Red band at the front of a pickup tool's handle, so that the tool is seen when it is left in an engine bay.

- Datum: the front face of the rubber grip, z = 0, with z running into the grip.
- It sits on a polished steel tube, 10 mm across, that runs right through it.
- The grip's bore opens at 12.4 mm, is 11.8 mm from z = 0.6 to 8, then narrows to 9.8 mm at z = 10.5. The rubber may be stretched by about 5% and should find a hard seat there.
- The grip is 14.6 mm across at its mouth; the band should not stand out beyond it.
- In front, at least 30 mm of the tube's 40 mm must stay bare.
- Fingers may push it along the tube with up to 60 N.
- Oil and coolant. 200,000 a year.

One piece does both jobs: a visible band in front of the grip and a sleeve that runs on inside it. Red ABS carries the colour right through, so a scratch does not show.

The band is 6 mm long and 13 mm across, just inside the grip's outline, with its front edge rounded by 0.6 mm. The sleeve is 8 mm long and ends where the grip's bore begins to narrow. At 12.4 mm it stretches the 11.8 mm bore by 5%.

The bore is 10.2 mm at its tightest, which leaves room for glue on the tube. Over 14 mm of length the bond has about 440 mm², so 60 N is only 0.14 MPa.

It is injection moulded and parted at the shoulder between band and sleeve. Both outsides and the bore have draft away from that plane, so two core pins can meet there. The walls stay between about 0.9 and 1.4 mm.

The model, in CadQuery:

```python
"""Collar. Here z = 0 is the band's front edge; the grip's front face, the brief's datum, lies at z = COLLAR_L."""

import math

import cadquery as cq

TUBE_D = (10, 9, 8, 7, 6, 5)
COLLAR_D, COLLAR_L, COLLAR_R = 13, 6, 0.6
CORE_D, CORE_L = 12.4, 8  # the collar's sleeve inside the grip
SLIP = 0.2
DRAFT = 1.2

collar_slope = math.tan(math.radians(DRAFT))
core_slope = math.tan(math.radians(DRAFT / 2))
bore_r = (TUBE_D[0] + SLIP) / 2

# half section: the bore is narrowest at the shoulder and opens both ways
collar = (
    cq.Workplane("XZ")
    .polyline(
        [
            (bore_r + COLLAR_L * core_slope, 0),
            (COLLAR_D / 2 - COLLAR_L * collar_slope, 0),
            (COLLAR_D / 2, COLLAR_L),
            (CORE_D / 2, COLLAR_L),
            (CORE_D / 2 - CORE_L * core_slope, COLLAR_L + CORE_L),
            (bore_r + CORE_L * core_slope, COLLAR_L + CORE_L),
            (bore_r, COLLAR_L),
        ]
    )
    .close()
    .revolve(360, (0, 0, 0), (0, 1, 0))
    .faces("<Z")
    .edges(cq.selectors.RadiusNthSelector(-1))
    .fillet(COLLAR_R)
)

result = collar
```
